A connector plate on a robot's elbow needs a seal against hosed coolant. Plate and machined pad are both 34 × 66 mm. From their centre, the pad has a 24 mm window at the middle and a 19 mm one 20 mm below it. The plate also has a plugged 10 mm spare hole 24 mm above the centre, with solid wall behind it. Four metal sleeves 4.6 mm across carry the screws and hold the plate 1 mm off the pad. They stand 12 mm to either side, 28 mm above and 28.5 mm below the centre. 500 a year.

The sleeves fix the gap at 1 mm, so closed-cell silicone foam 1.5 mm thick is squeezed by a third. It evens out a painted plate and a milled pad at low force, and it can be used again after a repair.

The outline follows the plate, with 4 mm corner radii. The two windows overlap, because their radii add up to 21.5 mm and their centres are 20 mm apart, so they become one keyhole-shaped opening. Beside it 5 mm of foam remains, and below it 3.5 mm. The seal is narrowest at the two lower sleeve holes, which coolant can reach past the screws: 2.8 mm of foam parts them from the opening. There is no hole at the spare port, so the foam backs up its plug. The sleeve holes are 4.8 mm, which lets the sleeves pass without dragging the foam. A steel-rule die cuts it all at once.

CAD program (FreeCAD, mm):

```python
"""Outlet gasket."""

import FreeCAD as App
import Part
from FreeCAD import Vector

FOAM = 1.5
LIMITER = 4.6
OUTLET = (34, 66)
OUTLET_SPARE, OUTLET_USER, OUTLET_AIR = 24, 0, -20  # heights from the plate's centre
OUTLET_WINDOWS = (24, 19)
OUTLET_SCREWS = [(side * 12, high) for side in (1, -1) for high in (28, -28.5)]
thickness = FOAM
holes = OUTLET_WINDOWS
screw_hole = LIMITER + 0.2

width, height = OUTLET
sheet = Part.makeBox(width, height, thickness, Vector(-width / 2, -height / 2, 0))
corners = [e for e in sheet.Edges if e.BoundBox.ZLength > thickness / 2]
sheet = sheet.makeFillet(4, corners)

for high, d in zip((OUTLET_USER, OUTLET_AIR, OUTLET_SPARE), holes):
    sheet = sheet.cut(Part.makeCylinder(d / 2, thickness, Vector(0, high, 0)))
for x, y in OUTLET_SCREWS:
    sheet = sheet.cut(Part.makeCylinder(screw_hole / 2, thickness, Vector(x, y, 0)))

result = sheet.removeSplitter()
Part.show(result)
```
